Steady a robot's tall mast where it passes the body's upper shelf, about 400 mm above its foot. The mast is an 80 × 80 mm aluminium profile with an 8 mm T-slot up the middle of its back face, taking M5 slot nuts. The shelf is 3 mm sheet and ends just short of that face. It has two slots for M8, 9 mm wide, 24 mm behind the face and 32 mm each side of the middle, giving 2 mm of adjustment either way toward the mast.

A shopper's push puts up to 320 N on the joint, toward or away from the shelf. The mast is already bolted down when this goes on, so it must not be pulled out of upright. Free space: 80 mm behind the mast, 80 mm up, 120 mm wide. 200 a year.

Two faces at right angles call for a piece of angle. I saw 100 mm from a 60 × 60 × 8 mm section in 6063-T6 and drill it; no other shaping is needed.

The upright leg has two 5.5 mm holes on its middle line, 24 and 46 mm up, for screws into the T-slot nuts. Two, one above the other, stop the leg from turning on the mast. The flat leg has two 9 mm holes, 24 mm from the mast and 64 mm apart, over the shelf's slots.

The worst pull acts wholly on the upper screw: 320 N × 46 mm = 14.7 Nm. At the heel the section is 100 × 8 mm, so the stress is about 14 MPa. The thickness is there for stiffness, since any give in this leg shows as sway at the cameras.

The order keeps the mast upright. The angle is screwed to the mast first, finds its own place along the slots, and only then are the M8 bolts tightened.

The part in CadQuery (millimetres):

```python
"""Mast clamp. An angle whose heel stands on the shelf, against the mast's back."""

import cadquery as cq

CLAMP_LEG = 60
CLAMP_T = 8
CLAMP_L = 100
CLAMP_BOLTS = [(-24, -32), (-24, 32)]
CLAMP_ZS = (24, 46)
CLEAR = {3: 3.4, 4: 4.5, 5: 5.5, 6: 6.6, 8: 9}

clamp = (
    cq.Workplane("XZ")
    .polyline(
        [
            (0, 0),
            (0, CLAMP_LEG),
            (-CLAMP_T, CLAMP_LEG),
            (-CLAMP_T, CLAMP_T),
            (-CLAMP_LEG, CLAMP_T),
            (-CLAMP_LEG, 0),
        ]
    )
    .close()
    .extrude(CLAMP_L / 2, both=True)
)

shelf_holes = (
    cq.Workplane("XY")
    .pushPoints(CLAMP_BOLTS)
    .circle(CLEAR[8] / 2)
    .extrude(CLAMP_T)
)
mast_holes = (
    cq.Workplane("YZ")
    .pushPoints([(0, z) for z in CLAMP_ZS])
    .circle(CLEAR[5] / 2)
    .extrude(-CLAMP_T)
)

result = clamp.cut(shelf_holes).cut(mast_holes)
```
